Fitters must be able to set a valve's hand lever at any angle on its shaft, and this part joins the two. From the shaft's axis: the knurled stem is 9.47 mm in diameter and 13 mm tall, and rises from a 13 mm shoulder with a 0.8 mm root radius. The lever rod, 8 mm in diameter, runs 3.8 mm to one side of the axis and starts 5.6 mm out. It is tapped across for a No. 10-32 screw at 10 mm, and the screw is 15.9 mm long with a 7.8 mm head. The joint must hold 11.9 N m outdoors. 5,000 a year.

One screw can do both jobs if it closes a slit round the stem and also threads into the rod. The head pulls one jaw towards the rod, the block grips the knurl, and the rod can't come out.

The plan is a bar 20 mm wide with a round nose, reaching 16 mm out from the shaft. That is a constant section, so I saw 13 mm slices from an aluminium extrusion, which needs no paint. The stem's bore is 9.5 mm, with 5.25 mm of wall round the nose. A 0.8 mm chamfer at the bottom clears the stem's root radius.

The slit is 1.6 mm wide and slants 22 degrees away from the rod. A slit straight along the middle would cut into the rod's 8.05 mm socket. The screw's head sits 2.5 mm deep in the far side. Between stem and socket only 0.85 mm of metal is left, so the rod simply rests on the socket's floor there.

CAD program (FreeCAD, mm):

```python
"""Clamp block."""

import FreeCAD as App
import Part
from FreeCAD import Vector

SHAFT_D = 9.5
ROOT_R = 0.8
BLOCK_W = 20
BLOCK_T = 13
BLOCK_L = 16
SLIT_W, SLIT_ANGLE, PINCH_X, PINCH_SEAT, PINCH_HOLE = 1.6, -22, 10, -7.5, 5.1
ROD_Y = 3.8
SOCKET_D, ROD_START = 8.05, 5.6  # the rod stands on the socket's floor
BREAK = 0.4

X, Y, Z = Vector(1, 0, 0), Vector(0, 1, 0), Vector(0, 0, 1)

r, bottom = BLOCK_W / 2, -BLOCK_T / 2
sides = Part.makePolygon([
    Vector(0, -r, bottom),
    Vector(BLOCK_L, -r, bottom),
    Vector(BLOCK_L, r, bottom),
    Vector(0, r, bottom),
])
back = Part.Arc(Vector(0, r, bottom), Vector(-r, 0, bottom), Vector(0, -r, bottom)).toShape()
block = Part.Face(Part.Wire(sides.Edges + [back])).extrude(Z * BLOCK_T)
block = block.cut(Part.makeCylinder(SHAFT_D / 2, 2 * BLOCK_T, Vector(0, 0, -BLOCK_T)))

for z, size in ((BLOCK_T / 2, BREAK), (-BLOCK_T / 2, ROOT_R)):
    rim = [
        e for e in block.Edges
        if isinstance(e.Curve, Part.Circle)
        and abs(e.Curve.Radius - SHAFT_D / 2) < 1e-6
        and abs(e.CenterOfMass.z - z) < 1e-6
    ]
    block = block.makeChamfer(size, rim)

slit = Part.makeBox(2 * BLOCK_L, SLIT_W, BLOCK_T, Vector(0, -SLIT_W / 2, -BLOCK_T / 2))
slit.rotate(Vector(0, 0, 0), Z, SLIT_ANGLE)
block = block.cut(slit)

socket = Part.makeCylinder(SOCKET_D / 2, BLOCK_L, Vector(ROD_START, ROD_Y, 0), X)
block = block.cut(socket)

pinch_hole = Part.makeCylinder(PINCH_HOLE / 2, 2 * BLOCK_W, Vector(PINCH_X, -BLOCK_W, 0), Y)
pinch_seat = Part.makeCylinder(SOCKET_D / 2, BLOCK_W, Vector(PINCH_X, PINCH_SEAT, 0), -Y)
block = block.cut(pinch_hole).cut(pinch_seat)

result = block.removeSplitter()
Part.show(result)
```
